A monitor hood on a console consists of a front plate, a back plate and whatever joins them round the top and sides. Design that joining piece.

1. The hood leans back 15° and stands on a level desk.
2. Front and back plates are 1.5 mm thick and 512 mm wide. The outside depth over both is 90 mm, square to the face.
3. The front plate is 490 mm high along the face, measured at its outer surface. Its upper corners are rounded to 50 mm, and the rim must follow them.
4. The front plate is welded on. The back plate must come off for service: four M4 screws hold it to tapped steel tabs, 24 x 24 x 4 mm, which are welded inside the joining piece, flush with its rear edge. One sits low on each side and two under the top.
5. It carries the hood's own weight, a monitor of a few kilograms on a sheet-metal mount, 509 mm wide, that is welded between its sides, and people who grab it to move the console.
6. It is the most visible part of the console. We need 300 a year.

People see this piece first and pull on it, so it is a single band with no joint above the desk: up one side, over the top and down the other. It is 1.5 mm DC01, laser-cut, bent twice, welded to the front plate, the desk, the monitor's mount and the four tabs, and powder-coated.

The depth is 87 mm, which with the two plates gives 90. The rim fits between their inner faces, and the back plate lies against its edge, screwed to the four tabs.

The two bends have an outer radius of 50 mm, to match the plates' corners. Between them 412 mm of the top stays flat.

Because the hood leans and the desk is level, its foot rises with depth: 0.268 mm for every millimetre. The lower ends are cut to that slope. The straight part of each side is about 440 mm long at the front and 416 mm at the back, so the whole edge meets the desk and can be welded.

CAD program (build123d, mm):

```python
"""Monitor rim, drawn square to the leaning face: x across, y up the face, z toward the viewer.
The origin is midway along the line where the front plate's outer surface meets the desk."""

import math
from build123d import *

RIGHT, LEFT, BACK, FRONT, UP, DOWN = (Vector(v) for v in ((1, 0, 0), (-1, 0, 0), (0, 1, 0), (0, -1, 0), (0, 0, 1), (0, 0, -1)))
BOTH = (1, -1)
SHEET = 1.5
DOOR_HALF = 256
SCREEN_LEAN = 15
SCREEN_L = 490
SCREEN_DEEP = 90
SCREEN_ROUND = 50


def outline(points):
    """A face in XY through corners (x, y) or (x, y, radius)."""
    spots = [Vector(p[0], p[1]) for p in points]
    corners = []
    for i, p in enumerate(points):
        if len(p) < 3:
            corners.append([spots[i]])
            continue
        a, b = ((spots[k % len(spots)] - spots[i]).normalized() for k in (i - 1, i + 1))
        half = math.radians(a.get_angle(b)) / 2
        corners.append([spots[i] + v * p[2] for v in (a / math.tan(half), (a + b).normalized() * (1 / math.sin(half) - 1), b / math.tan(half))])
    edges = []
    for corner, following in zip(corners, corners[1:] + corners[:1]):
        if len(corner) == 3:
            edges.append(Edge.make_three_point_arc(*corner))
        if (corner[-1] - following[0]).length > 1e-6:
            edges.append(Edge.make_line(corner[-1], following[0]))
    return Face(Wire(edges))


def rect(w, h, r=0, at=(0, 0)):
    return [(at[0] + a * w / 2, at[1] + b * h / 2, r)[:3 if r else 2] for a, b in ((-1, -1), (1, -1), (1, 1), (-1, 1))]


def pad(plane, points, thick, mode=Mode.ADD):
    """Extrudes a sketched outline."""
    add(Solid.extrude(plane * outline(points), plane.z_dir * thick), mode=mode)


def flange(plane, a, b, angle, shape, t=SHEET, r=SHEET):
    """Bends a wall up from the edge a-b of a sheet that lies on the plane, left of that edge.
    shape: the wall's length, or its corners (along the edge from its middle toward a, outward)."""
    a, b = plane.from_local_coords(a), plane.from_local_coords(b)
    edge, width, rise = Plane((a + b) / 2, x_dir=a - b, z_dir=plane.z_dir).location, (a - b).length, t + r if angle > 0 else -r
    add(edge * Solid.revolve(Plane.XZ * outline(rect(width, t, at=(0, t / 2))), abs(angle), Axis((0, 0, rise), (angle, 0, 0))))
    wall = Plane(edge * Pos(0, 0, rise) * Rot(angle, 0, 0) * Pos(0, 0, -rise))
    pad(wall, shape if isinstance(shape, list) else rect(width, shape, at=(0, shape / 2)), t)
    return wall


SCREEN_RAKE = math.tan(math.radians(SCREEN_LEAN))  # how the hood's foot rises along its face with depth

deep, half = SCREEN_DEEP - 2 * SHEET, DOOR_HALF - SCREEN_ROUND
long, short = (SCREEN_L - SCREEN_ROUND - d * SCREEN_RAKE for d in (SHEET, SCREEN_DEEP - SHEET))
crown = Plane((0, SCREEN_L, -SCREEN_DEEP / 2), x_dir=RIGHT, z_dir=FRONT)
with BuildPart() as rim:
    pad(crown, rect(2 * half, deep), SHEET)
    for s in BOTH:
        flange(crown, (s * half, -s * deep / 2), (s * half, s * deep / 2), 90, [(-s * deep / 2, 0), (s * deep / 2, 0), (s * deep / 2, short), (-s * deep / 2, long)], r=SCREEN_ROUND - SHEET)

result = rim.part
```
